Two painted steel plates of a hand-turned joint must not rub on each other; this part fills the 5.2 mm between them, fast to the fixed one, which may be tapped anywhere. From the joint's axis, the fixed plate is 178 mm wide, reaches 50 mm down and 163 mm up, and narrows from 66 mm up to a 64 mm top. Through the gap pass a 30 mm shaft on the axis, a 12 mm pin 60 mm above it and a 20 mm sliding pin 110 mm above. The other plate swings 90 degrees each way, has a 138 mm radius, a 13 mm slot on a 60 mm radius and 20.5 mm holes on a 110 mm radius. The shaft carries the load; the faces meet under hand pushes and flexing. 600 a year, used dry.

Acetal slides on paint without grease, and its sheet can be laser-cut, so this flat part needs no tool. At 5 mm it leaves 0.2 mm of play in the gap.

The outline follows the fixed plate 8 mm inside its sides and foot and 6.9 mm inside its slopes, and stops 135 mm above the axis, close to the swinging plate's 138 mm radius. That spreads the contact widely. All three pin holes are 1 mm oversize, so the plastic never carries a pin's load or drags on the sliding one.

Two M5 countersunk screws hold it, 62 mm to each side and 40 mm up. That is a radius of 74 mm, so their heads track between the slot and the lock holes. The countersinks are 12.2 mm wide, which sets the heads about 0.5 mm under the face: the plastic can wear that far before steel touches steel.

The part in FreeCAD (millimetres):

```python
"""Wear plate."""

import math

import FreeCAD as App
import Part
from FreeCAD import Vector


def both(half):
    return -half, half


Z = Vector(0, 0, 1)
CLEAR = {3: 3.4, 4: 4.5, 5: 5.5, 6: 6.6, 8: 9, 10: 10.5, 12: 12.5}  # clearance holes
SINK = {3: 6.8, 5: 12.2, 8: 18}  # countersinks
LOCK_R = 110
ROT_W = 178
ROT_BELOW = 50
ROT_SHOULDER = 66
ROT_ABOVE = 163
ROT_TOP_W = 64
WEAR_T, WEAR_INSET, WEAR_ABOVE, WEAR_SCREWS = 5, 8, 135, [(y, 40) for y in both(62)]
STOP_PIN_D = 12
STOP_R = 60
SHAFT_D = 30
LOCK_D = 20


def outline(corners):
    """A closed face through corners (x, y, radius)."""
    points = [Vector(x, y, 0) for x, y, radius in corners]
    arcs = []
    for i, point in enumerate(points):
        radius = corners[i][2]
        back = (points[i - 1] - point).normalize()
        ahead = (points[(i + 1) % len(points)] - point).normalize()
        half_angle = back.getAngle(ahead) / 2
        reach = radius / math.tan(half_angle)
        middle = (back + ahead).normalize() * (radius / math.sin(half_angle) - radius)
        arcs.append((point + back * reach, point + middle, point + ahead * reach))
    edges = []
    for i, arc in enumerate(arcs):
        edges.append(Part.Arc(*arc).toShape())
        edges.append(Part.LineSegment(arc[2], arcs[(i + 1) % len(arcs)][0]).toShape())
    return Part.Face(Part.Wire(edges))


def bore(shape, points, along, d, depth):
    return shape.cut([Part.makeCylinder(d / 2, depth, p, along) for p in points])


def sink(shape, points, along, d, head):
    """A 90 degree countersink to the diameter head, at a hole of diameter d."""
    return shape.cut([Part.makeCone(head / 2, d / 2, (head - d) / 2, p, along) for p in points])


def on(places, z):
    """Places in a plate's plane, as points at height z."""
    return [Vector(p[0], p[1], z) for p in places]


def pear(inset, above):
    """The fixed plate's outline about the joint's axis, with its sides and foot drawn in by inset and its top at the height above."""
    taper = (ROT_W - ROT_TOP_W) / 2 / (ROT_ABOVE - ROT_SHOULDER)
    half = [(ROT_W / 2 - inset, inset - ROT_BELOW, 25 - inset), (ROT_W / 2 - inset, ROT_SHOULDER, 12), (ROT_W / 2 - inset - taper * (above - ROT_SHOULDER), above, 8)]
    return outline(half + [(-c[0], *c[1:]) for c in half[::-1]])


part = pear(WEAR_INSET, WEAR_ABOVE).extrude(Z * WEAR_T)
for places, d in (([(0, 0)], SHAFT_D + 1), ([(0, LOCK_R)], LOCK_D + 1), ([(0, STOP_R)], STOP_PIN_D + 1), (WEAR_SCREWS, CLEAR[5])):
    part = bore(part, on(places, 0), Z, d, WEAR_T)
part = sink(part, on(WEAR_SCREWS, WEAR_T), -Z, CLEAR[5], SINK[5])

result = part
Part.show(result)
```
